Joins guide blocks, belt and tool plate of a linear axis. 200 a year. x across and y along from its middle; z from the axis's underside.
- Four blocks, 34 x 61.4, tops at z 51, at x ±20, y ±31; M4 on 26 x 26. They must line up.
- Tool plate at z 77.1, the roof of a notch 56 wide along its underside, which lies at z 74 on both sides: M5 at x ±24, y 0 and ±46; 5 mm dowels at (16.5, 27) and (-16.5, -27).
- Grease passes from plate to blocks at x ±20, y ±8.
- Beam: opening 59 wide at z 68 to 70; channel 82 wide below; ribs up to z 29.5.
- Two belt clamps, y 35 to 95, sliding ±3: 78 wide at z 57.7 to 67.5, with a head up to z 77 over the outer 40 mm. An M6 screw at z 71 holds each against 2.5 kN.
- Buffers, 25 across at z 39.5, are met at y ±78 with up to 5.2 kN.

The body fills what blocks, clamps and beam leave free. It is milled from 6061-T6, from above, below and both ends.

- A keel 6 wide hangs between the blocks. All four bear against it, which lines up each pair. At each end it widens to a 22 mm nose that meets the buffer, 1 mm above the ribs.
- A shelf, 6.7 thick, carries the clamps. The central column stops at y ±32, which leaves them 3 mm to slide inward.
- Arms reach on to y ±52 above the clamps' tails, with 0.1 mm of play. They hold the outer plate screws.
- The neck is 55.8 wide, 1.6 clear of the opening on each side.
- The M6 screws run in screw-locking wire inserts, 9 long, so the tension stays set. Wells behind them give the tips room.
- Block screws go in from above, through 7.5 mm holes.

The part in CadQuery (millimetres):

```python
"""Carriage body."""

import cadquery as cq

UP = (True, True, False)
SIDES = (-1, 1)
PITCH = {3: 0.5, 4: 0.7, 5: 0.8, 6: 1.0}
CLEARANCE = {3: 3.4, 4: 4.5, 5: 5.5, 6: 6.6}
LEAD_IN = 0.4
STROKE = 650
RESERVE = 10  # from each end of the stroke to its buffer, which can then give 15 before metal meets metal
BELT_TOP = 65
BELT_PITCH = 5
BELT_WEB = 1.5
PROFILE_L = 890
DOWEL_D = 5
DOWEL_FIT = 0.02  # under size (P7) in the piece that keeps the pin, over size (F7) in the one that comes off it
DOWEL_PRESS = DOWEL_D - DOWEL_FIT
RAIL_X, RAIL_Z = 20, 27
BLOCK_Y = 31
BLOCK_W = 34
BLOCK_H = 24
BLOCK_HOLES = 26
BLOCK_PORT = 23  # from the block's middle to the grease port in its cap
BUFFER_H = 32
PLATE_L = 190
NOTCH_W = 56
NOTCH_Z = 77.1
PLATE_SCREWS = [(side * 24, row * 46) for side in SIDES for row in (-1, 0, 1)]
PLATE_DOWELS = [(side * 16.5, side * 27) for side in SIDES]
GREASE_D = 3.4
GREASE_Y = BLOCK_Y - BLOCK_PORT
GREASE_PORTS = [(side * RAIL_X, end * GREASE_Y) for side in SIDES for end in SIDES]
ORING_ROOM_D = 6
ORING_ROOM = 0.95
GRIP_TEETH = 12
GRIP_T = 5.8
CLAMP_L = GRIP_TEETH * BELT_PITCH
CLAMP_H = 12
CLAMP_HEAD_L = 40
WING_T = 2.5
TAKE_UP, CLAMP_PLAY = 3, 0.1  # from its place as drawn a clamp can be drawn in or let out this far
TENSION_Z = BELT_TOP + CLAMP_H / 2
INSERT_D, INSERT_L = 7.3, 9  # thread EG M6 to DIN 8140
BODY_W, NECK_W, NECK_CHAMFER = 78, NOTCH_W - 2 * CLAMP_PLAY, 0.8
FOOT_Z, FOOT_TOP = RAIL_Z + BLOCK_H, 64.5
SHELF_Z, ARM_Z = BELT_TOP - BELT_WEB - GRIP_T, BELT_TOP + WING_T + CLAMP_PLAY  # floor and roof of the mouth that takes a clamp's tail
COLUMN_Y, ARM_Y = PLATE_L / 2 - CLAMP_L - TAKE_UP, PLATE_L / 2 - CLAMP_HEAD_L - TAKE_UP
FORK_W, FORK_R = 14, 3.3  # the tension screw passes between the arms
WELL_W, WELL_L, WELL_Z = 24, 10, 66.5  # room for its tip, behind the insert
WELL_Y = COLUMN_Y - INSERT_L - WELL_L / 2
KEEL_W, KEEL_Z = 2 * RAIL_X - BLOCK_W, 30.5
NOSE_W, NOSE_FROM, NOSE_R = 22, 64, 4.5
NOSE_Y = PROFILE_L / 2 - BUFFER_H - STROKE / 2 - RESERVE
BLOCK_SCREWS = [(side * RAIL_X + i * BLOCK_HOLES / 2, end * BLOCK_Y + j * BLOCK_HOLES / 2) for side in SIDES for end in SIDES for i in SIDES for j in SIDES]
BLOCK_SCREW_Z, M4_SINK_D = FOOT_Z + 2, 7.5
BODY_THREAD, BODY_DOWEL_DEPTH = 12, 9.5


def drilled_depth(d, thread):
    """A blind thread's core hole runs three pitches deeper."""
    return thread + 3 * PITCH[d]


def keel_outline():
    """The keel between the blocks with a nose at each end, anticlockwise: x, y, corner radius."""
    nose, keel = NOSE_W / 2, KEEL_W / 2
    return [(keel, -NOSE_FROM, NOSE_R), (keel, NOSE_FROM, NOSE_R), (nose, NOSE_FROM, 1), (nose, NOSE_Y, 1), (-nose, NOSE_Y, 1), (-nose, NOSE_FROM, 1),
            (-keel, NOSE_FROM, NOSE_R), (-keel, -NOSE_FROM, NOSE_R), (-nose, -NOSE_FROM, 1), (-nose, -NOSE_Y, 1), (nose, -NOSE_Y, 1), (nose, -NOSE_FROM, 1)]


# shelf, column, and the neck, whose arms reach over the clamps' tails to the outer plate screws
foot = cq.Workplane("XY", origin=(0, 0, FOOT_Z))
body = (
    foot.box(BODY_W, 2 * NOSE_Y, SHELF_Z - FOOT_Z, centered=UP)
    .union(foot.box(BODY_W, 2 * COLUMN_Y, FOOT_TOP - FOOT_Z, centered=UP))
    .union(foot.box(NECK_W, 2 * COLUMN_Y, NOTCH_Z - FOOT_Z, centered=UP))
    .union(cq.Workplane("XY", origin=(0, 0, ARM_Z)).box(NECK_W, 2 * ARM_Y, NOTCH_Z - ARM_Z, centered=UP))
    .edges("|Y").edges(">Z").chamfer(NECK_CHAMFER)
)

well_floor = cq.Workplane("XY", origin=(0, 0, WELL_Z))
forks = (
    well_floor.rarray(1, 2 * ARM_Y, 1, 2)
    .rect(FORK_W, 2 * (ARM_Y - COLUMN_Y))
    .extrude(NOTCH_Z - WELL_Z)
    .edges("|Z").fillet(FORK_R)
)
wells = well_floor.rarray(1, 2 * WELL_Y, 1, 2).slot2D(WELL_W, WELL_L).extrude(NOTCH_Z - WELL_Z)
body = body.cut(forks).cut(wells)

keel = (
    cq.Workplane("XY", origin=(0, 0, KEEL_Z))
    .polyline([(x, y) for x, y, r in keel_outline()]).close()
    .extrude(FOOT_Z - KEEL_Z)
)
for x, y, r in keel_outline():
    keel = keel.edges(cq.selectors.NearestToPointSelector((x, y, (KEEL_Z + FOOT_Z) / 2))).fillet(r)
body = body.union(keel)

body = (
    body.faces(">Z").workplane(origin=(0, 0, NOTCH_Z))
    .pushPoints(BLOCK_SCREWS)
    .cboreHole(CLEARANCE[4], M4_SINK_D, NOTCH_Z - BLOCK_SCREW_Z, NOTCH_Z - FOOT_Z)
    .pushPoints(GREASE_PORTS)
    .cboreHole(GREASE_D, ORING_ROOM_D, ORING_ROOM, NOTCH_Z - FOOT_Z)
    .pushPoints(PLATE_SCREWS)
    .cboreHole(5 - PITCH[5], 5, BODY_THREAD, drilled_depth(5, BODY_THREAD))
    .pushPoints(PLATE_DOWELS)
    .cskHole(DOWEL_PRESS, DOWEL_PRESS + 2 * LEAD_IN, 90, BODY_DOWEL_DEPTH)
)
for end in SIDES:
    tension_hole = cq.Workplane("XZ", origin=(0, end * COLUMN_Y, TENSION_Z)).circle(INSERT_D / 2).extrude(end * INSERT_L)
    body = body.cut(tension_hole)

result = body
```
